- Opens and shuts, by hand, the purge outlet of a 620 bar liquid pump.
- Datum: the flat floor of a smooth blind bore, 6.1 across. The body's face is 20 above it.
- In the floor, a 118° cone 2 across leads to the pressure side. A loose PEEK ball of 3 mm closes it.
- The waste passage leaves the bore's wall 3 above the floor.
- From 10 to 20 sits a bronze nut, M8 x 1.
- An O-ring 4.5 x 1 must keep solvent from the thread.
- One turn should open it fully. It must come right out by hand, bringing ball and ring for renewal.
- Wet fingers, organic solvents.
- 400 a year.

The ball touches its cone on a ring 1.54 across, so 620 bar lifts it with 62 x 1.87 = 116 N. An M8 x 1 thread and a 22 mm knurled rim hold that by hand. Stem and knob are turned in one piece from 316 bar; bronze in the nut prevents galling.

The tip has a pocket 2.95 across with a coned end, so the ball is pressed in and comes out with the stem. With the ball seated the tip stands 0.75 above the floor, which lets the stem follow as the plastic settles.

Up to 3.5 above the floor the stem is only 4.4 across. That leaves 0.85 all round for the flow to the waste passage. The O-ring's groove lies above it, at 5.5, and is 4.5 across, which squeezes the ring by 20 %. The thread runs from 12 to 19.5, and the rim starts 2 clear of the body.

The model, in FreeCAD:

```python
"""Purge knob. z runs out of the bore, whose floor lies at z = 20. The rim is knurled and drawn plain."""

import math

import FreeCAD as App
import Part
from FreeCAD import Vector

PURGE_SEAT = 20
STEM_RING_Z = 25.5
SEAT_D = 2
BALL_D = 3
KNOB_D, KNOB_Z = 22, (42, 54)
POINT = 1 / math.tan(math.radians(59))  # of a 118 degree drill, for each mm of radius
BALL_IN_CONE = BALL_D / 2 * math.hypot(1, POINT)  # from the cone's tip to the ball's middle
BALL_Z = PURGE_SEAT - POINT * SEAT_D / 2 + BALL_IN_CONE
STEM_TIP, STEM_THREAD, BALL_POCKET_D = BALL_Z - 0.4, (32, 39.5), BALL_D - 0.05
KNOB_PROFILE = [(BALL_POCKET_D / 2, STEM_TIP), (2, STEM_TIP), (2.2, STEM_TIP + 0.2), (2.2, 23.5), (3, 24.3), (3, STEM_RING_Z - 0.65), (2.25, STEM_RING_Z - 0.65), (2.25, STEM_RING_Z + 0.65),
                (3, STEM_RING_Z + 0.65), (3, STEM_THREAD[0] - 1), (4, STEM_THREAD[0]), (4, STEM_THREAD[1]), (3.3, STEM_THREAD[1]), (3.3, KNOB_Z[0]), (KNOB_D / 2 - 0.5, KNOB_Z[0]),
                (KNOB_D / 2, KNOB_Z[0] + 0.5), (KNOB_D / 2, KNOB_Z[1] - 1), (KNOB_D / 2 - 1, KNOB_Z[1]), (0, KNOB_Z[1]), (0, BALL_Z + BALL_IN_CONE),
                (BALL_POCKET_D / 2, BALL_Z + BALL_IN_CONE - POINT * BALL_POCKET_D / 2)]


def turned(profile):
    """The (radius, height) profile revolved about z."""
    points = [Vector(r, 0, z) for r, z in profile]
    face = Part.Face(Part.makePolygon(points + points[:1]))
    return face.revolve(Vector(0, 0, 0), Vector(0, 0, 1), 360)


knob = turned(KNOB_PROFILE)

result = knob
Part.show(result)
```
